A drone's laser scanner cradle tilts between two bearing housings. One side is driven. The other only carries, and needs a shaft fixed to the cradle.

Measure from the outer face of the bearing next to the cradle:
- Two 8 × 16 × 5 mm ball bearings with a spacer between their inner rings span 36.2 mm overall. Inner rings measure 10.6 mm outside; the fixed outer rings begin at 10.7 mm.
- The far end is held by an M3 × 8 screw and a washer, 9 mm across and 0.8 mm thick, which must clamp the inner rings.
- The cradle's upright bar is 6 mm thick, with its near face 6.9 mm from the datum. It has an 8 mm hole and four M3 × 10 screws on an 18 mm circle.
- Screw heads on the housing leave a radius of 16 mm free.
- Load: 80 N at the bar in a hard landing; slow swinging otherwise.

The bearings must come out for service. 30 a year.

The shaft has to seat the bar squarely and clamp the inner rings without touching the outer ones. I turn it in one piece from hardened and tempered 42CrMo4, zinc plated. At about 30 g steel costs little mass, and its bearing seat and end thread stand repeated dismantling.

A 25 mm flange, 4 mm thick, carries the bar. The four screws pass 6 mm of bar and fill the flange's 4 mm of thread. A 3 mm pilot of 7.98 mm centres the bar.

Between flange and bearing a 10.5 mm shoulder, 2.9 mm long, presses on the inner ring only. The journal is also 7.98 mm, so the bearings slide on by hand. It ends 0.3 mm short of the far ring, so the washer bears on the ring and not on the shaft.

Bending at the shoulder is 80 N × 9.9 mm over 50 mm³, or 16 MPa.

The model, in build123d:

```python
"""Idle shaft. z = 0 is midway between the two bearings; the brief's datum is at z = -18.1, and the cradle's bar lies toward -z."""

import math
from build123d import *

CLAMP_H = 15
TAP_DRILL = 2.5
TAP_DEPTH = 8
DRILL_DEPTH = 10
SHAFT_D = 8
BEARING_LIP = 1.1
SPIGOT = 2
SLIDE = 0.02
BEARING_Z = CLAMP_H + SPIGOT + BEARING_LIP
SHOULDER_D, FLANGE_D, FLANGE_PCD, FLANGE_T, FLANGE_Z, PILOT = 10.5, 25, 18, 4, 25, 3


def polar(r, angle):
    return r * math.cos(math.radians(angle)), r * math.sin(math.radians(angle))


def ring(d, count=4, start=45):
    return [polar(d / 2, start + 360 * k / count) for k in range(count)]


def section(points):
    """The half section (r, z) of a round piece."""
    return Face(Wire.make_polygon([(r, 0, z) for r, z in points]))


def solid_section(outside):
    return section([(0, outside[0][1]), *outside, (0, outside[-1][1])])


def rod(d, z0, z1, mode=Mode.ADD):
    with Locations((0, 0, min(z0, z1))):
        Cylinder(d / 2, abs(z1 - z0), align=(Align.CENTER, Align.CENTER, Align.MIN), mode=mode)


def bore(d, z0, z1):
    rod(d, z0, z1, Mode.SUBTRACT)


def tapped(z, way, depth=TAP_DEPTH):
    """A blind M3 hole from z, up (1) or down (-1)."""
    bore(3, z, z + way * depth)
    bore(TAP_DRILL, z, z + way * (depth + DRILL_DEPTH - TAP_DEPTH))


def step(d, z0, z1, low=0.0, high=0.0):
    """One diameter of a turned outside, with its chamfers."""
    r = d / 2
    return [(r - low, z0)] * bool(low) + [(r, z0 + low), (r, z1 - high)] + [(r - high, z1)] * bool(high)


def shaft_outside(end):
    return (step(SHAFT_D - SLIDE, -FLANGE_Z - PILOT, -FLANGE_Z, 0.4) + step(FLANGE_D, -FLANGE_Z, FLANGE_T - FLANGE_Z)
            + step(SHOULDER_D, FLANGE_T - FLANGE_Z, -BEARING_Z) + step(SHAFT_D - SLIDE, -BEARING_Z, end, high=0.4))


def flanged_shaft(end):
    with BuildPart() as p:
        revolve(solid_section(shaft_outside(end)), Axis.Z)
        with Locations(*ring(FLANGE_PCD)):
            Hole(3 / 2)
    return p.part


IDLE_END = BEARING_Z - 0.3

blank = flanged_shaft(IDLE_END)
with BuildPart() as p:
    add(blank)
    tapped(IDLE_END, -1)

result = p.part
```
